A small camera tilts on two trunnions, each in a bore of a side plate. Something must keep each plate from sliding off its trunnion, and turn with it.

- Trunnion: 8 mm across, with a flat end.
- Side plate: bore 8.2 mm, with a round recess of 16.8 mm around it. The recess floor lies 0.3 mm below the trunnion's end, and the plate's outer face 0.6 mm above that end.
- An M2 socket screw, head 3.8 mm across and 2 mm high, passes through this part and the trunnion into the camera.
- The tilt is set by hand, over 35 degrees; a separate clamp holds it.
- Used outdoors in dry weather; 300 a year.

A plain washer shape would do the job, but a hexagon also gives fingers or a spanner a hold while the M2 screw is tightened. It is 14 mm across flats, so 16.2 mm across corners, and turns in the 16.8 mm recess with 0.3 mm to spare all round. Even at the flats it overlaps the 8.2 mm bore by 2.9 mm a side, enough to retain the plate.

The thickness is 2.2 mm, so it stands 1.6 mm out of the plate. A 4.4 mm counterbore, 1 mm deep, takes half of the screw's head and leaves 1.2 mm under it. The screw presses the cap on the trunnion's end, and the 0.3 mm below keeps the tilt free.

It is powder printed in PA12, flat on its seat. Many fit in one build among larger parts, and 300 a year wouldn't repay a mould.

The model, in build123d:

```python
"""Pivot cap. Seats on the trunnion's end under the camera's screw, and turns with it in the side plate's recess."""

from build123d import *

M2_CLEAR = 2.4
M2_SINK = 4.4
CAP_AF = 14
CAP_T = 2.2
CAP_SEAT = 1.2
UP = (Align.CENTER, Align.CENTER, Align.MIN)
CUT = Mode.SUBTRACT


def prism(sketch, start, end, plane=Plane.XY, mode=Mode.ADD):
    """Extrudes a sketch between two heights over a plane."""
    return extrude(plane.offset(start) * sketch, amount=end - start, dir=plane.z_dir, mode=mode)


def rounds(places, d, start, end, plane=Plane.XY, mode=Mode.ADD):
    """Round bosses, or holes, between two heights over a plane."""
    with Locations(plane.offset(min(start, end))), Locations(*places):
        Cylinder(d / 2, abs(end - start), align=UP, mode=mode)


def hexagons(places, across, turn=0):
    with BuildSketch() as sketch:
        with Locations(*places):
            RegularPolygon(across / 2, 6, major_radius=False, rotation=turn)
    return sketch.sketch


with BuildPart() as cap:
    prism(hexagons([(0, 0)], CAP_AF), 0, CAP_T)
    chamfer(cap.faces().sort_by(Axis.Z)[-1].edges(), 0.6)
    rounds([(0, 0)], M2_CLEAR, 0, CAP_T, mode=CUT)
    rounds([(0, 0)], M2_SINK, CAP_SEAT, CAP_T, mode=CUT)

result = cap.part
```
